This is the main rotor shaft of a 0.5 kg model helicopter, turning at 2,200 rpm with up to 0.55 N m. Heights are from the lower face of the lower bearing. Two bearings of 3 mm bore and 3 mm width sit at 0 and 41.5 mm, and a collar with a set screw rests on the upper one.

Below, a drive sleeve covers -14 to 0 mm and is cross-bolted with M1.6 at -11.9. A belt pulley is held by a 1 mm cross pin at 12.2. A swashplate ball slides around 64 mm and a control block around 80.5 mm, both lightly oiled. The rotor hub's socket runs from 88.5 to 99 mm, with an M1.6 cross bolt at 94; the blades turn at 117.5 mm and load the shaft sideways. We need 3,000 a year.

The bearings fix the diameter at 3 mm, so strength has to come from the steel and from keeping holes small. Peak torque gives 16 x 550 / (π x 3³) = 104 MPa in the plain shaft, before the cross holes raise it. I use 42CrMo4, hardened for strength and so that the sliding ball and block don't wear it.

The shaft is a plain rod 112 mm long with no steps, so every part slides on from an end. Bar is sawn, chamfered and cross-drilled while soft, then hardened and ground centreless to size.

The bolt holes are 1.6 mm. Both lie outside the bearings: the lower one sees no bending from the head, and the upper one about a third of the peak. The pulley's hole has to be between the bearings, so it is only 1.05 mm. It sits near the lower one, where the bending moment is about a quarter of its peak at the upper bearing.

CAD program (FreeCAD, mm):

```python
"""Mast. The heights in the constants count from 79.5 mm below the lower face of the lower bearing.
The solid's own z = 0 is the shaft's lower end, 14.5 mm below that face."""

import FreeCAD as App
import Part
from FreeCAD import Vector

mast_d, mast_z0, mast_z1, mast_hole_d = 3, 65, 177, 1.6
gear_bolt_z, pulley_pin_z, hub_bolt_z = 67.6, 91.7, 173.5
pulley_pin = (1, 8)
mast_holes = [(gear_bolt_z, mast_hole_d), (pulley_pin_z, pulley_pin[0] + 0.05), (hub_bolt_z, mast_hole_d)]


def shaft(d, start, end):
    body = Part.makeCylinder(d / 2, end - start, Vector(0, 0, start))
    rims = [e for e in body.Edges if isinstance(e.Curve, Part.Circle)]
    return body.makeChamfer(0.3, rims)


mast = shaft(mast_d, 0, mast_z1 - mast_z0)
for z, d in mast_holes:
    mast = mast.cut(Part.makeCylinder(d / 2, 2 * mast_d, Vector(0, -mast_d, z - mast_z0), Vector(0, 1, 0)))

result = mast
Part.show(result)
```
